Three of these pins lock a robot's drive wheel to its shaft, and a hand pulls them out together to free it. Taking the hub's outer face as zero and outward as positive, the hub has holes 12.2 wide and 6.5 deep. The disc that drives the pin starts at 0.5. Its hole is 12 wide as far as 16, then 10 as far as 26. The hand grip begins at 26 and holds the pin by an M6 screw, which reaches 9.4 mm into it. The grip's seat is 10.2 wide and 2 deep, with a flat 4.2 from the axis. The pin slides 8 outward and must then stop. It carries 345 N sideways, among snow and road salt. Twelve a year.

Salt and sliding rule out plain or plated steel, so the pin is turned from 304 and left bare.

The head is 11.8 in diameter and 14 long. Driven in, it reaches 6 mm into the hub and 7.5 into the disc. Pulled out 8, it clears the hub by 2 mm, and its shoulder meets the step in the disc. Shear across the head is 345 N over 109 mm², about 3 MPa, so the diameter serves guidance and wear rather than strength. A 1 mm chamfer helps it find its hole.

The 9.8 shank runs on to the grip. A flat 4 mm from the axis is milled on its last 2.5 mm and fits the seat's flat, so the pin can't turn while its screw is tightened. The M6 thread is 12 deep, which leaves the screw room at its tip.

CAD program (FreeCAD, mm):

```python
"""Clutch pin. Its flat sits in the hand grip, so that it doesn't turn with its screw.

z = 0 is the head's inner end, which lies 6 mm inside the hub's outer face when the pin is driven in; z points outward."""

import FreeCAD as App
import Part
from FreeCAD import Vector

X, Y, Z = Vector(1, 0, 0), Vector(0, 1, 0), Vector(0, 0, 1)
HUB_Y = 188.5
HUB_L = 49.5
DRUM_Y = 264
DOG_D, DOG_HEAD_L, DOG_SHANK_D, DOG_PLAY, DOG_BITE, DOG_FLAT, DOG_FLAT_L, DOG_THREAD_L = 12, 14, 10, 0.2, 6, 4, 2, 12


def block(x0, x1, y0, y1, z0, z1):
    """A box between its faces."""
    return Part.makeBox(x1 - x0, y1 - y0, z1 - z0, Vector(x0, y0, z0))


def half_section(points):
    """The half section of a turned piece, from (diameter, z) points."""
    corners = [Vector(d / 2, 0, z) for d, z in points]
    return Part.Face(Part.makePolygon(corners + corners[:1]))


DOG_Y = HUB_Y + HUB_L - DOG_BITE
DOG_L = DRUM_Y + DOG_FLAT_L - DOG_Y
DOG_FLAT_CUT = DOG_FLAT_L + 0.5


def dog_section():
    head, shank = DOG_D - DOG_PLAY, DOG_SHANK_D - DOG_PLAY
    return [(0, 0), (head - 2, 0), (head, 1), (head, DOG_HEAD_L), (shank, DOG_HEAD_L), (shank, DOG_L - 0.3), (shank - 0.6, DOG_L), (0, DOG_L)]


pin = half_section(dog_section()).revolve(Vector(0, 0, 0), Z, 360)
pin = pin.cut(block(DOG_FLAT, DOG_D, -DOG_D, DOG_D, DOG_L - DOG_FLAT_CUT, DOG_L))
pin = pin.cut(Part.makeCylinder(6 / 2, DOG_THREAD_L, Vector(0, 0, DOG_L), -Z))

result = pin.removeSplitter()
Part.show(result)
```
